The bottom end of a cart's folding post has to be closed, and the same part must house the post's lock. We make 2,000 posts a year.

The post is a tube with a 29 mm bore and a 31.7 mm outside. It ends 13 mm below its pivot axis, and a 7.95 mm sleeve passes through it at the pivot. The foot swings in a hollow of 23.6 mm radius about that axis.

The lock is two opposed buttons, 30 mm above the pivot and parallel to it. Each has a 12.8 × 2.5 mm flange that rests against the tube's bore, and a 9.9 mm stem that passes out through a 10 mm hole. A spring 9.4 mm across pushes them apart. Each must slide in 4.7 mm to release and 6.2 mm so that the assembly can enter the tube. Fingers work it daily, often in dust, and nobody will oil it.

Buttons that slide dry call for a slippery plastic, so I turn the plug from acetal and cross-drill it.

The shank is 28.8 mm across, a sliding fit in the 29 mm bore, and 53 mm long, so it reaches past the button bores. A 3 mm head covers the tube's end. Its 1.5 mm chamfer keeps the corner 21.5 mm from the pivot, inside the 23.6 mm hollow.

A 13 mm bore from each side guides the button's flange. It ends in a step that stops the button after 6.2 mm, when its tip is just inside the tube. A 10 mm hole between the two bores holds the spring.

The pivot hole is 8.5 mm. The sleeve passes through it and keeps the plug in place without a screw, while the slack leaves the pivot load to the tube's wall. To fit it, the buttons are held in, and the plug is slid up and turned until they snap out.

The part in FreeCAD (millimetres):

```python
"""Foot plug. It is pushed in and turned until its buttons snap out; the pivot sleeve then keeps it."""

from math import sqrt
import FreeCAD as App
import Part
from FreeCAD import Vector

POST_D = 32
POST_WALL = 1.5
LOCK_R = 30
TAIL = 16
CAP = 3
PIVOT_D = 8
SPIGOT_D = 31.7
FOOT_PLUG_L = 56
POST_BORE = POST_D - 2 * POST_WALL
PLUG_HOLE = PIVOT_D + 0.5
BUTTON_BORE = 13
BUTTON_FLANGE = 2.5
FLANGE_PLAY = 0.2
PRESS = 6.2
BUTTON_SEAT = sqrt(POST_BORE**2 - (BUTTON_BORE - FLANGE_PLAY) ** 2) / 2 - BUTTON_FLANGE
SPRING_BORE = 10
POINT = 0.6  # slope of a 118 degree drill point
BUTTON_STOP = BUTTON_SEAT - PRESS + POINT * FLANGE_PLAY / 2  # the step in the plug on which a pressed button lands


def cross_hole(z, d):
    """A hole along y through the plug."""
    return Part.makeCylinder(d / 2, 2 * POST_D, Vector(0, -POST_D, z), Vector(0, 1, 0))


def plug_outline(length):
    """Head on z = 0. The shank slides into the tube."""
    head, r = SPIGOT_D / 2, POST_BORE / 2 - 0.1
    return [(0, 0), (head - 1.5, 0), (head, 1.5), (head, CAP), (r, CAP), (r, length - 1), (r - 1, length), (0, length)]


def button_bore(z):
    """The drilled bore in which a button's flange slides; it ends in the drill's cone."""
    r = BUTTON_BORE / 2
    outline = [(0, BUTTON_STOP - POINT * r), (r, BUTTON_STOP), (r, POST_D), (0, POST_D)]
    points = [Vector(x, y, z) for x, y in outline]
    face = Part.Face(Part.makePolygon(points + points[:1]))
    return face.revolve(Vector(0, 0, z), Vector(0, 1, 0), 360)


bore = button_bore(TAIL + LOCK_R)

points = [Vector(x, 0, z) for x, z in plug_outline(FOOT_PLUG_L)]
plug = Part.Face(Part.makePolygon(points + points[:1])).revolve(Vector(0, 0, 0), Vector(0, 0, 1), 360)
plug = plug.cut(cross_hole(TAIL, PLUG_HOLE))
plug = plug.cut(cross_hole(TAIL + LOCK_R, SPRING_BORE))
plug = plug.cut(bore)
plug = plug.cut(bore.mirror(Vector(0, 0, 0), Vector(0, 1, 0)))

result = plug
Part.show(result)
```
